When the handle of a pluggable module swings, a pin in each of its two cheeks drives the latch plate beside it. Datum is the cheek's inner face.

- Cheek: hard spring steel 0.5 mm thick, with a hole of 1.15 mm.
- Latch plate: from 0.1 to 0.6 mm inwards of the datum, steel, with a cam slot 1.6 mm wide. The pin slides along it at every opening and shutting.
- A fixed wall stands 0.7 mm inwards; the pin mustn't rub on it.
- The handle can shift 0.1 mm to either side on its pivots, and takes the pins with it.
- Outwards there is room up to 1.3 mm from the datum.
- Force on the pin: 15 N, or 30 N if one side takes it all.
- The pin must stay fast in the cheek for the module's life.
- Two a module, 200,000 a year.

There is no room for a nut or clip, so this is a shoulder rivet of 304 wire. The journal is upset cold and so work-hardened, which suits the sliding; the softer tail is spun over outside the cheek.

The journal is 1.4 in diameter, 0.2 less than the slot. It is 0.55 long. At 0.65 it would span the latch plate fully, but end only 0.05 off the wall while the handle is centred. The handle's side play of 0.1 is 0.05 more than that, so the pin could rub on the wall. The 0.55 journal stays 0.05 off at the worst. With the handle centred it still reaches through 0.45 of the plate's 0.5, and through 0.35 when the handle has shifted outwards. Its shoulder seats on the cheek.

The 1.1 shank fills the hole. The formed head is 1.9 across and 0.45 high, and ends 0.95 from the datum.

At worst 30 N acts where the rounding of the journal's end begins, 0.45 from the cheek: 13.5 / 0.131 = 103 MPa in the shank.

CAD program (CadQuery, mm):

```python
"""Cam pin. A shoulder rivet, as set on the bail's cheek."""

import cadquery as cq

BLOCK_HALF = 7.5
CAM_HEAD = 1.9
CAM_D = 1.4
CAM_SHANK = 1.1
HEAD_T = 0.45
PIN_PLAY = 0.1
BAIL_T = 0.5
CHEEK_X = 8.7

CAM_L = CHEEK_X - BAIL_T - BLOCK_HALF - 1.5 * PIN_PLAY  # stays off the wall when the handle shifts by its side play
CAM_PROFILE = [(0, -CAM_L), (CAM_D / 2, -CAM_L), (CAM_D / 2, 0), (CAM_SHANK / 2, 0)]
profile = [*CAM_PROFILE, (CAM_SHANK / 2, BAIL_T), (CAM_HEAD / 2, BAIL_T), (CAM_HEAD / 2, BAIL_T + HEAD_T), (0, BAIL_T + HEAD_T)]

result = (
    cq.Workplane("XZ")
    .polyline(profile)
    .close()
    .revolve(360, (0, 0), (0, 1))
    .faces("<Z")
    .edges()
    .fillet(0.1)
    .faces(">Z")
    .edges()
    .fillet(0.2)
)
```
